Most cables of a grinder's electrical cabinet enter through one long opening in its 2 mm steel rear wall, and this part closes the opening and carries their seventeen glands. The opening is 36 mm high and runs from x = −378 to +468 mm, measured from the cabinet's centreline. The glands sit in one row at its mid-height, with threads of 1.5 mm pitch that are 9 mm long:

- M25 at x = 350 and 200
- M20 at x = 450, 75, 38, 0, −100 and −150
- M16 at x = 290, 160, 120, −50, −200, −240, −280, −320 and −360

The part lies on the wall's outer face and stays there for good. The room is dry, and the cables are tied down nearby, so they hardly pull. Build rate: 24 cabinets a year.

Threads cut straight into the plate do away with seventeen lock nuts. That settles the thickness: 4 mm gives 4 / 1.5 = 2.7 turns, where the 2 mm wall would give only 1.3. The glands' 9 mm threads pass through into the opening, and the largest, 25 mm, clears its 36 mm height.

The plate is 866 × 56 mm, so it laps the wall by 10 mm all round. This leaves a land for the weld that fixes it. The corners have a 6 mm radius.

S235 welds to the steel wall and taps cleanly. The outline and all seventeen holes are laser-cut in one go, which keeps the row true to the plate's edges, and an even 10 mm lap at welding sets it to the cabinet's centreline; the holes are then tapped. No bend is needed. Powder coating follows the welding, with the tapped holes plugged, as its film would jam the glands.

The part in CadQuery (millimetres):

```python
"""Gland plate, in its place in the grinder: x counts from the cabinet's centreline, y from the grinder's front and z from the floor.

The wall's outer face is at y = CABINET_Y, and the opening's mid-height at z = ENTRY_Z.
"""

import cadquery as cq

CABINET_Y = 1720
ENTRY_Z = 1160
GLAND_PLATE_T = 4
GLAND_PITCHES = dict.fromkeys((16, 20, 25, 32), 1.5)  # EN 60423

ENTRIES = {"y motor": (450, 12), "table motor": (350, 17), "earth": (290, 5), "spindle": (200, 17), "display": (160, 5), "scale": (120, 5), "x motor": (75, 12), "gauges": (38, 12),
           "z motor": (0, 12), "pendant": (-50, 9), "controls": (-100, 12), "services": (-150, 12), "head": (-200, 9), "y limits": (-240, 9), "z limits": (-280, 9),
           "x limits": (-320, 9), "left side": (-360, 9)}


def bush_hole(bore):
    """A gland's thread."""
    return next(d for d in GLAND_PITCHES if d >= bore + 7)


margin = 28
xs = [x for x, _ in ENTRIES.values()]

part = (
    cq.Workplane("XZ", origin=(0, CABINET_Y, ENTRY_Z))
    .center((min(xs) + max(xs)) / 2, 0)
    .rect(max(xs) - min(xs) + 2 * margin, 2 * margin)
    .extrude(GLAND_PLATE_T)
    .edges("|Y")
    .fillet(6)
    .faces("<Y")
    .workplane(origin=(0, CABINET_Y - GLAND_PLATE_T, ENTRY_Z))
)
for x, bore in ENTRIES.values():
    part = part.pushPoints([(x, 0)]).hole(bush_hole(bore))

result = part
```
